A swinging arm on an anchor bow roller carries the rope's roller and folds back to bring the anchor aboard. Measure along the line from pivot to tip, and square to it.

- Pivot: 6.35 mm pin between walls 86 mm apart.
- Tip: 6.35 mm axle, 132.5 mm along. It carries the rope's roller, 50 mm across, within a keeper 56 mm wide, and is held for a width of 61 mm over the arm.
- The keeper's stops need straight edges 10 mm each side of the tip axle.
- At rest the arm lies on a 6.35 mm pin centred 50 mm along and 13.3 mm below the line, and points 32 degrees above level.
- A fixed roller is centred 85 mm along and 40 mm below. Its flanges are 63.5 mm across and 66 mm apart, and the arm must pass between them.
- A torsion spring, 20.5 mm across and 78.5 mm long, surrounds the pivot pin. Its hook needs a 2 mm edge 11.5 mm above the pivot, and pushes with up to 5 N m.
- Load: 267 N straight down at the tip.
- Wet, outdoors; 12,000 a year.

The arm has to be wide at the pivot, for the spring, and narrow at the tip, to pass between the flanges. An inverted channel of 2 mm DC01 does both. It is 85 mm wide at the pivot, which leaves 0.5 mm a side, and joggles in to 61 mm between 41 and 73 mm along. The 35 mm radii keep the joggle gentle enough to form in one die.

The tip load presses the stop with 267 x 112.4 / 50 = 600 N. The cheeks are 22.5 mm deep there and bend at about 55 MPa, without counting the back.

The back stops 104.5 mm along, which leaves an open fork for the roller and keeper. At the pivot it ends square above the pin, and that edge takes the spring's hook. Inside, the walls are 81 mm apart, so the coil fits.

The holes are 6.6 mm, which leaves room for the electrocoat. The piece is blanked, formed, trimmed, pierced and tumbled before coating.

The part in FreeCAD (millimetres):

```python
"""Lifting arm."""

import math

import FreeCAD as App
import Part
from FreeCAD import Vector

CHASSIS_T, SHEET_T = 2.5, 2.0
SIDE_PLAY = 0.5
PIN_HOLE = 6.6
NOSE_W = 45.5
ARM_L = 132.5
ARM_W, FORK_W = NOSE_W - CHASSIS_T - SIDE_PLAY, 30.5
ARM_R, ARM_BACK, ARM_BEND = 10, 12.5, 2.5  # eye radius; height of the back above the pins
BACK_L, JOGGLE, JOGGLE_R = 104.5, (41, 73), 35
OVERRUN = 20  # forms run on past the trimmed edges


def corners(solid, x):
    return [e for e in solid.Edges if all(abs(v.X - x) < 1e-3 for v in e.Vertexes)]


def flared_block(stations, radius, inset, z, height):
    """A block on a symmetric plan through four (x, half width), with blended corners and sides moved in by inset."""
    (x1, w1), (x2, w2) = stations[1:3]
    shift = inset * math.tan(math.atan2(w2 - w1, x2 - x1) / 2)
    stations = [(x + shift, w - inset) for x, w in stations]
    points = [Vector(x, -w, z) for x, w in stations] + [Vector(x, w, z) for x, w in stations[::-1]]
    block = Part.Face(Part.makePolygon(points + points[:1])).extrude(Vector(0, 0, height))
    # The bends are concentric: the hollow corners grow with the inset, the others shrink
    block = block.makeFillet(radius + inset, corners(block, x1 + shift))
    return block.makeFillet(radius - inset, corners(block, x2 + shift))


def arm_form(inset):
    """The room within the arm's outer face (inset 0) or inner face (inset SHEET_T)."""
    stations = [(-ARM_L - ARM_R - OVERRUN, FORK_W), (-JOGGLE[1], FORK_W), (-JOGGLE[0], ARM_W), (ARM_R + OVERRUN, ARM_W)]
    top = ARM_BACK - inset
    form = flared_block(stations, JOGGLE_R, inset, -ARM_R - OVERRUN, OVERRUN + ARM_R + top)
    long_edges = [e for e in form.Edges if e.BoundBox.ZMin > top - 1e-3 and e.BoundBox.XLength > 1e-3]
    return form.makeFillet(ARM_BEND + SHEET_T - inset, long_edges)


y0, depth = -ARM_W - 1, 2 * (ARM_W + 1)
pivot_eye = Part.Arc(Vector(0, y0, -ARM_R), Vector(ARM_R, y0, 0), Vector(0, y0, ARM_R)).toShape()
back = Part.makePolygon(
    [
        Vector(0, y0, ARM_R),
        Vector(0, y0, ARM_BACK + 1),
        Vector(-BACK_L, y0, ARM_BACK + 1),
        Vector(-BACK_L, y0, ARM_R),
        Vector(-ARM_L, y0, ARM_R),
    ]
)
fork_eye = Part.Arc(
    Vector(-ARM_L, y0, ARM_R), Vector(-ARM_L - ARM_R, y0, 0), Vector(-ARM_L, y0, -ARM_R)
).toShape()
belly = Part.LineSegment(Vector(-ARM_L, y0, -ARM_R), Vector(0, y0, -ARM_R)).toShape()
outline = Part.Wire([pivot_eye] + back.Edges + [fork_eye, belly])
side = Part.Face(outline).extrude(Vector(0, depth, 0))
for x in (0, -ARM_L):
    side = side.cut(Part.makeCylinder(PIN_HOLE / 2, depth, Vector(x, y0, 0), Vector(0, 1, 0)))

arm = arm_form(0).cut(arm_form(SHEET_T)).common(side)

# The back is cut away between the fork's cheeks and between the pivot's eyes
for x, width in ((-BACK_L - ARM_L, FORK_W), (0, ARM_W)):
    gap = width - SHEET_T
    arm = arm.cut(Part.makeBox(ARM_L, 2 * gap, 4 * ARM_BACK, Vector(x, -gap, -2 * ARM_BACK)))

result = arm.removeSplitter()
Part.show(result)
```
